Electric leads leave a solvent spill tray through its floor. This part must let them down into the housing below while a spill stays in the tray.

- The tray's floor is 1.5 mm 304 stainless steel, 212.8 x 210.6 mm inside, with a 25.2 mm hole.
- The spill to hold back is 0.15 litre.
- A plastic lead guide, 21.6 mm in diameter, hangs inside by a head 25 mm wide and 1.5 mm thick. It swells by 0.3 mm when hot.
- The top of that head may stand at most 8 mm above the floor, because a sensor hangs over it.
- The housing's top face is 25 mm below the tray's underside. A rubber grommet there reaches 3.4 mm below that face and must seal round the part.
- Temperature up to 140 °C, with acetone and PGMEA. 300 a year.

A spill of 0.15 litre on this floor stands 150,000 / (212.8 x 210.6) = 3.3 mm deep. The pipe rises 5.5 mm, which leaves margin, and the guide's head then ends at 7 mm, under the 8 allowed.

Downwards it crosses the 25 mm gap and goes 5 mm past the housing's face, so the grommet's full 3.4 mm has pipe to seal on. With the floor's 1.5 mm the length is 37 mm.

Stock 304 tube of 25 x 1.5 mm fits the hole with 0.2 mm to spare. Its 22 mm bore leaves the guide 0.4 mm, more than it swells. The tube is sawn square and tumbled to take off the burrs. Being the same steel and thickness as the tray's floor, it can be welded in tight all round.

The model, in OpenSCAD:

```openscad
// Standpipe. Its lower end is at z = 0, the housing's top face at z = 5 and the top of the tray's floor at z = 31.5.

$fn = 96;

post_h = 25;
tray_t = 1.5;
pipe_d = 25;
pipe_wall = 1.5;
pipe_up = 5.5;  // the tray holds 0.24 l below its mouth
pipe_down = 5;
pipe_l = pipe_down + post_h + tray_t + pipe_up;
outside = pipe_d;
bore = pipe_d - 2 * pipe_wall;
high = pipe_l;
eps = 0.01;

module ring(outside, bore, high) {
    difference() {
        cylinder(d = outside, h = high);
        if (bore > 0)
            translate([0, 0, -eps])
                cylinder(d = bore, h = high + 2 * eps);
    }
}

ring(outside, bore, high);
```
